A spraying drone's folding arm starts with this piece, which runs from the hub clamp to the fold. Positions are along the arm's axis from the craft's centre.

- The clamp grips a 38 mm square with R6 corners, flats level, up to 207 mm. The root stops against a screw head at 112 mm.
- An M3 retaining screw enters from above at 124 mm.
- The fold's socket has a 35.3 mm bore from 354 to 388 mm, bonded. Two M2.5 pegs enter level from one side, at 357 and 362.7 mm.
- A 9 mm cable lies inside in a loose coil, 29 mm across, from 150 to 330 mm. Its plug, 20.8 × 10.5 mm, is drawn through.
- The rotor lifts up to 120 N at 814 mm.
- Spray and rain get in and must run out before they reach the hub. A foam bung round the cable shuts the root from 112 to 120 mm.
- 1,800 a year.

The piece must be square at one end, round at the other and hollow throughout. At 1,800 a year a wax tool pays, so it is investment cast in A356 around one long core. The pattern parts on the square's diagonal.

The section stays square to 215 mm, just past the clamp, and blends to 35 mm round by 310 mm. Walls are 1.5 mm at the root and 1.8 mm at the spigot, where the bore is still 31.4 mm and clears the coiled cable.

Nominal stress is highest where the section has just become round: 120 × 504 = 60 N m, or 41 MPa on 1,480 mm³. At the clamp's mouth it is about 32 MPa. The peg holes lie at the side, where vertical bending is least.

A 3 mm drain in the underside at 212 mm opens just outside the clamp. Its edge sees about three times the stress there, some 95 MPa at full lift.

The model, in build123d:

```python
"""Inner arm. It is drawn with the square on a corner, as its pattern is parted; turned 45 degrees about x, it lies as fitted, flats level and z up."""

from build123d import *

CLEAR = {2.5: 2.9, 3: 3.4, 4: 4.5, 6: 6.6}
BUTTON_HEAD = {2.5: (4.7, 1.4, 1.5), 3: (5.7, 1.65, 2), 4: (7.6, 2.2, 2.5), 6: (10.5, 3.3, 4)}  # ISO 7380: across, high, key
ROOT, ROOT_CORNER = 38, 6
RETAIN_X = 124
TUBE_D = 35
ROOT_FROM, BLEND_FROM, BLEND_TO = 112, 215, 310
ROOT_WALL, SPIGOT_WALL, SPIGOT_L, DRAIN_X, DRAIN_D = 1.5, 1.8, 34, 212, 3
FOLD_X = 436
FORK_BACK = -82
FORK_SCREW_X = -79
PEG_SCREW = 2.5
PEG_HOLE = 2.6
LOCK_TRAVEL = 27
COLLAR_BACK = -44
ARM_TIP = FOLD_X + FORK_BACK + SPIGOT_L
FORK_SCREWS = (FORK_SCREW_X, COLLAR_BACK - LOCK_TRAVEL - BUTTON_HEAD[PEG_SCREW][0] / 2)  # the fold is locked by a collar; slid back to open, it stops against the second screw's head


def square_ring(x, size, corner):
    """A rounded square that stands on a corner."""
    with BuildSketch(Plane.YZ.offset(x)) as ring:
        RectangleRounded(size, size, corner, rotation=45)
    return ring.sketch


def round_ring(x, d):
    """A circle in eight arcs, to blend with a rounded square."""
    stops = [90 * k + a for k in range(4) for a in (-18, 18)]
    with BuildSketch(Plane.YZ.offset(x)) as ring:
        with BuildLine():
            for a, b in zip(stops, stops[1:] + [stops[0] + 360]):
                CenterArc((0, 0), d / 2, a, b - a)
        make_face()
    return ring.sketch


def inner_arm_body():
    with BuildPart() as body:
        extrude(square_ring(ROOT_FROM, ROOT, ROOT_CORNER), BLEND_FROM - ROOT_FROM)
        loft([square_ring(BLEND_FROM, ROOT, ROOT_CORNER), round_ring(BLEND_TO, TUBE_D)], ruled=True)
        extrude(round_ring(BLEND_TO, TUBE_D), ARM_TIP - BLEND_TO)
    return body.part


def inner_arm_core():
    square, corner, bore = ROOT - 2 * ROOT_WALL, ROOT_CORNER - ROOT_WALL, TUBE_D - 2 * SPIGOT_WALL
    with BuildPart() as core:
        loft([square_ring(ROOT_FROM, square, corner), square_ring(BLEND_FROM, square, corner), round_ring(BLEND_TO, bore), round_ring(ARM_TIP, bore)], ruled=True)
    return core.part


ARM_ROLL = Rot(45, 0, 0)  # the inner arm's wax pattern is parted on its diagonal
RETAIN_HOLE = ARM_ROLL.inverse() * Pos(RETAIN_X, 0, ROOT / 2)
DRAIN_HOLE = ARM_ROLL.inverse() * Pos(DRAIN_X, 0, -ROOT / 2) * Rot(180, 0, 0)
SPIGOT_HOLES = [ARM_ROLL.inverse() * Pos(FOLD_X + x, TUBE_D / 2, 0) * Rot(-90, 0, 0) for x in FORK_SCREWS]
ARM_HOLES = [(RETAIN_HOLE, CLEAR[3]), (DRAIN_HOLE, DRAIN_D), *[(place, PEG_HOLE) for place in SPIGOT_HOLES]]

with BuildPart() as arm:
    add(inner_arm_body())
    add(inner_arm_core(), mode=Mode.SUBTRACT)
    for place, d in ARM_HOLES:
        with Locations(place):
            Cylinder(d / 2, 10, mode=Mode.SUBTRACT)

result = arm.part
```
